A greased chain drives the brush of a washing robot inside a plastic case, and this part closes the case's open side against spray and fingers. Counted from the seam, the case ends in an outline with 36 mm radii about two shafts 149.9 mm apart, with a lip 2.5 mm high and set in 1.35 mm; two posts with M4 threads end at 25.5 mm, in line with the shafts and 40 and 109.9 mm from the first, while the shafts and sprocket hubs reach 14 mm. The machine's width limit leaves 43 mm above the seam; it works from -20 to 65 °C in full sun, comes off to service the chain, and 300 are needed a year.

The cover must meet a curved seam and keep its shape in the sun. ASA resists sunlight, and moulding gives the rounded shell and its rebate in one step. At 300 a year the mould has to stay simple, so everything draws in one direction.

- The wall is 2.5 mm, with 1° of draft and rounded edges at the top.
- The shell is 28 mm high, so its inner face meets the posts at 25.5 mm and the screws don't bend it. With their heads it stays well inside 43 mm.
- A rebate 2.8 mm deep takes the case's lip with 0.2 mm of play at the side. The lip locates the cover and makes a step that spray has to climb.
- The outer edge at the seam has a 0.5 mm chamfer, which hides small mismatches between the two mouldings.
- Two 4.5 mm holes pass the M4 screws; nothing else is needed to take it off.

CAD program (CadQuery, mm):

```python
"""Chain cover. The seam lies at z = 17, and the cover rises from it toward +Z; the first shaft's axis is Z."""

import cadquery as cq

CLEAR = {3: 3.4, 4: 4.5, 5: 5.5, 6: 6.6, 8: 9}  # clearance holes by screw size
MOTOR_U = 149.9
CASE_R = 36
CASE_WALL = 2.5
CASE_SEAM = 17
CASE_H = 45
CASE_DRAFT = 1
CASE_BREAK = 0.5
CASE_LIP = 2.5
CASE_POSTS = (40, MOTOR_U - 40)


def case_outline(inset, z):
    width = 2 * (CASE_R - inset)
    return cq.Workplane("XY", origin=(MOTOR_U / 2, 0, z)).slot2D(MOTOR_U + width, width)


def case_hollow(rim, floor):
    return (
        case_outline(CASE_WALL, rim)
        .extrude(floor - rim, taper=CASE_DRAFT)
        .faces(">Z")
        .edges()
        .fillet(1)
    )


cover = (
    case_outline(0, CASE_SEAM + CASE_BREAK)
    .extrude(CASE_H - CASE_SEAM - CASE_BREAK, taper=CASE_DRAFT)
    .faces(">Z")
    .edges()
    .fillet(3)
)
cover = (
    cover.union(case_outline(CASE_BREAK, CASE_SEAM).extrude(CASE_BREAK, taper=-45))
    .cut(case_hollow(CASE_SEAM, CASE_H - CASE_WALL))
    .cut(case_outline(CASE_WALL / 2 - 0.1, CASE_SEAM).extrude(CASE_LIP + 0.3))
)
posts = (
    cq.Workplane("XY", origin=(0, 0, CASE_H))
    .pushPoints([(u, 0) for u in CASE_POSTS])
    .circle(CLEAR[4] / 2)
    .extrude(-CASE_WALL)
)

result = cover.cut(posts)
```
